A miniature rail is screwed to the side of an aluminium beam, over a T-slot. Something in the slot must take the rail's screws.
- Slot: mouth 3.5 mm wide; behind the lips, 6 mm wide and 3.3 mm deep at that width, then tapering to a floor 4 mm from the lips' inner face. It is open at both ends of the 314 mm beam until flanges cover them.
- Screws: sixteen M3, 20 mm apart, the first 7 mm from the beam's motor end. Their tips reach 3.5 mm past the inner face of the lips.
- Load: the rail tips with about 250 N, shared by some three screws, on top of their tightening.
- The fitter can't reach into the slot once the rail lies over it.
- Dry indoor use; 300 slides a year.

Sixteen loose nuts would each have to be found with a screw through the rail. One strip brings all the threads into place together, so I use a single length of mild steel flat bar, sawn, drilled and tapped in a jig, then zinc plated against rust.

It is 5.5 mm wide, which slides freely in the 6 mm slot and overlaps each lip by 1 mm. At 3 mm thick it fits the 3.3 mm of depth, and the screws pass right through, so every thread is used in full. Steel suits this short engagement of one screw diameter better than aluminium would.

The length is 312 mm, 1 mm short of the beam at each end, so the flanges close without touching it. That puts the outer holes 6 mm from both ends, and the strip can go in either way round.

The part in CadQuery (millimetres):

```python
"""Nut strip. x = 0 is the beam's motor end; the face that bears on the slot's lips is z = 0."""

import cadquery as cq

RAIL_SCREW = (3, 8)
BEAM_LENGTH = 314
RAIL_HOLES, RAIL_PITCH, RAIL_FIRST_HOLE = 16, 20, 7
STRIP_THREAD, STRIP_WIDTH, STRIP_THICKNESS, STRIP_SETBACK = RAIL_SCREW[0], 5.5, 3, 1  # tapped strip under the rail
RAIL_STATIONS = [-RAIL_FIRST_HOLE - k * RAIL_PITCH for k in range(RAIL_HOLES)]
STRIP_LENGTH = BEAM_LENGTH - 2 * STRIP_SETBACK

strip = (
    cq.Workplane("XY")
    .box(STRIP_LENGTH, STRIP_WIDTH, STRIP_THICKNESS, centered=(True, True, False))
    .translate((-STRIP_SETBACK - STRIP_LENGTH / 2, 0, -STRIP_THICKNESS))
    .faces(">Z")
    .workplane(origin=(0, 0, 0))
    .pushPoints([(x, 0) for x in RAIL_STATIONS])
    .hole(STRIP_THREAD)
)

result = strip
```
